Both main blades of a model helicopter are tied together through its hub by one shaft, which rocks slightly in two rubber dampers. Measured each way from the hub's middle, a damper with a 7.8 mm bore grips the shaft from 21 to 31 mm; ball bearings of 8 mm bore sit at 35 to 40 and 52 to 57 mm; and a thrust race of 8 mm bore ends at 62.5 mm, where the blade's whole pull must pass into the shaft. At 1,590 rpm each blade pulls 2.05 kN. In a hard pull-out the blades also bend the shaft, by an estimated 8 N m. The bearings must slide on by hand. 500 are needed each year.

The bearings settle 8 mm, so the question is whether a plain 8 mm bar is strong enough. Bending gives 8,000 / 50.3 = 159 MPa and the blade's pull 2,050 / 50 = 41 MPa, about 200 MPa together. 42CrMo4 takes that with a good margin, and the shaft can stay straight, without shoulders or grooves that would raise the stress.

It is 125 mm long, so its ends are flush with the thrust races. Each end is tapped M4, 10.5 mm deep, for a screw and washer that catch the race. The screw sees 2,050 / 8.78 = 233 MPa. Round the thread 38 mm² of shaft is left, at about 55 MPa. The threads stop short of the highly bent middle.

After turning, the bar is ground without centres to 7.99 mm, so the bearings slide on. A small lead-in at each end starts them, and helps the shaft through the tight rubber.

The model, in CadQuery:

```python
"""Spindle."""

import cadquery as cq

PITCH = {2: 0.4, 3: 0.5, 4: 0.7, 5: 0.8, 6: 0.75, 8: 1.0}
SHAFT_SLIP = 0.01
SPINDLE_D = 8
SPINDLE_HALF = 62.5
TAP_D, TAP_DEPTH = 4, 10.5


def turned(*points):
    """A solid of revolution about Z, from its half section through (diameter, z)."""
    return (
        cq.Workplane("XZ")
        .polyline([(d / 2, z) for d, z in points])
        .close()
        .revolve(360, (0, 0), (0, 1))
    )


def tapped(d, depth):
    """What the drill and tap take away, from the origin up along Z."""
    drill, deep = d - PITCH[d], depth + 2 * PITCH[d]
    return turned(
        (0, -0.3),
        (d, -0.3),
        (d, depth),
        (drill, depth),
        (drill, deep),
        (0, deep + 0.3 * drill),
    )


d = SPINDLE_D
z0 = -SPINDLE_HALF
z1 = SPINDLE_HALF
under = SHAFT_SLIP

bore = tapped(TAP_D, TAP_DEPTH).translate((0, 0, z0))

result = (
    turned(
        (0, z0),
        (d - 0.7, z0),
        (d - under, z0 + 0.35),
        (d - under, z1 - 0.35),
        (d - 0.7, z1),
        (0, z1),
    )
    .cut(bore)
    .cut(bore.mirror("XY"))
)
```
